Two ferrite magnets and a steel yoke must sit in a fixed place round a vacuum gauge's housing, and this part is the base that they stand on. Heights are from the mouth of the cap that covers them, whose bore there is 48.1 mm. The housing is a 30 mm tube with flats 18 mm apart, ending in shoulders 5 mm below the datum; the unit slides down over it and mustn't turn more than 5°. Magnets and yoke stand 1.6 mm above the datum. The magnets are 30 mm wide, with flat faces 19 mm apart and backs on a 42.3 mm circle; the yoke is a tube, 42.5 mm inside and 46.5 outside. A nut presses the yoke down with about 280 N. It works in air up to 80 °C. 1,500 are made a year, in a mould without side actions.

With 280 N on it at 80 °C the base needs a stiff plastic, so I mould it in PBT-GF30. All features rise or hang from one 1.6 mm plate with 1° draft, and the mould parts at the plate's underside.

The plate is 47.7 mm across and leaves a 0.2 mm glue line in the cap. Its opening follows the housing, 18.3 mm across the flats, so the unit turns less than 1° each way. Two walls, 30.6 mm long, hang 5 mm down beside the flats and stand on the shoulders. They carry the load at roughly 280 / 64 = 4.4 MPa. A 38 mm skirt runs round them.

On top, four small guides, 5 mm high, do two jobs: their sides place the magnets with 0.4 mm a side for adhesive, and their rounded ends centre the yoke.

CAD program (CadQuery, mm):

```python
"""Magnet carrier."""

from math import radians, sqrt, tan
import cadquery as cq

TUBE_D = 30
FLATS = 18
SHOULDER_Z = 11.5
WALL, ROOT_R, DRAFT, PLAY, BOND = 1.6, 0.4, 1, 0.3, 0.2  # mouldings, their play and their glue lines
SLOPE = tan(radians(DRAFT))
CAP_D = 50
CAP_Z = 16.5
CAP_H = 38
MOUTH_D = CAP_D + 2 * CAP_H * SLOPE
FOOT_D, FOOT_H = 38, CAP_Z - SHOULDER_Z
KEY_L, KEY_GAP = 30.6, FLATS + PLAY  # the carrier's two walls along the flats
YOKE_BORE = 42.5
MAGNET_W = 30
GUIDE_L, GUIDE_T, GUIDE_H, GUIDE_PLAY = 5, 1.2, 5, 0.8  # their sides place the magnets, their ends centre the yoke
GUIDE_Y = (MAGNET_W + GUIDE_PLAY + GUIDE_T) / 2
GUIDE_X = sqrt(((YOKE_BORE - BOND - GUIDE_T) / 2)**2 - GUIDE_Y**2) - (GUIDE_L - GUIDE_T) / 2

plate, foot, lean = MOUTH_D / 2 - WALL - BOND, FOOT_D / 2, FOOT_H * SLOPE
reach = foot + WALL
roots = cq.selectors.BoxSelector((-reach, -reach, -ROOT_R), (reach, reach, ROOT_R), boundingbox=True)

carrier = (
    cq.Workplane("XZ")
    .polyline([(0, 0), (foot - WALL, 0), (foot - WALL + lean, -FOOT_H), (foot - lean, -FOOT_H), (foot, 0),
               (plate, 0), (plate, WALL), (0, WALL)])
    .close()
    .revolve(360, (0, 0, 0), (0, 1, 0))
    .edges(roots)
    .fillet(ROOT_R)
)
opening = (
    cq.Workplane("XY")
    .circle((TUBE_D + PLAY) / 2)
    .extrude(WALL)
    .intersect(cq.Workplane("XY").rect(KEY_GAP, FOOT_D).extrude(WALL))
)
keys = (
    cq.Workplane("XY")
    .rarray(KEY_GAP + WALL, 1, 2, 1)
    .rect(WALL, KEY_L)
    .extrude(FOOT_H, taper=DRAFT)
    .mirror("XY")
)
guides = (
    cq.Workplane("XY", origin=(0, 0, WALL))
    .rarray(2 * GUIDE_X, 2 * GUIDE_Y, 2, 2)
    .slot2D(GUIDE_L, GUIDE_T)
    .extrude(GUIDE_H, taper=DRAFT)
)

result = carrier.cut(opening).union(keys).union(guides)
```
